Where the piston rod leaves an electric cylinder, something must guide it. The rod is 25 mm, hard-chromed and ground. It slides at up to 250 mm/s over 100 mm and also turns back and forth by as much as 50°. Joint friction and the leg's own weight press it sideways with about 100 N.

The aluminium front cap has a seat bored to 29 mm, open toward the inside of the barrel. From there to the rod wiper is 21 mm, and the cap needs some of that for a shoulder. A little grease arrives from the ball nut. The cap is slid over the rod's end during assembly, inner side first. 360 a year; nothing may work loose in years of reversing.

Sliding and turning on hard chrome with little grease is work for bronze. I use phosphor bronze, turned from bar.

The length is 18 mm, which leaves 3 mm of the 21 for the shoulder. The pressure is then 100 / (25 × 18) = 0.2 MPa, so the length is there to hold the rod straight rather than to carry load.

It is held by its press fit alone. The outside is 29.08 mm for the 29 mm seat, and the wall is 2 mm. Pressing squeezes the bore inward, so I turn it to 25.05 mm and it closes to a nominal 25. That saves reaming it in the cap, but the running clearance must then come from the rod's own tolerance.

Both outer edges are chamfered by 0.5 mm, so that it starts straight in the seat. The bore is chamfered at the inner end only, where the rod's end enters when the cap is slid on.

CAD program (FreeCAD, mm):

```python
"""Rod bush."""

import FreeCAD as App
import Part
from FreeCAD import Vector

LEAD_IN = 0.5
BUSH_D, BUSH_L, BUSH_PRESS, BUSH_BORE = 29, 18, 0.08, 25.05  # the press closes the bore to 25


def section(points):
    """The half section of a turned piece, from (diameter, z)."""
    half = [Vector(d / 2, 0, z) for d, z in points]
    return Part.Face(Part.makePolygon(half + half[:1]))


outside = BUSH_D + BUSH_PRESS
bush = section([
    (BUSH_BORE + 2 * LEAD_IN, 0),
    (outside - 2 * LEAD_IN, 0),
    (outside, LEAD_IN),
    (outside, BUSH_L - LEAD_IN),
    (outside - 2 * LEAD_IN, BUSH_L),
    (BUSH_BORE, BUSH_L),
    (BUSH_BORE, LEAD_IN),
]).revolve(Vector(0, 0, 0), Vector(0, 0, 1), 360)

result = bush
Part.show(result)
```
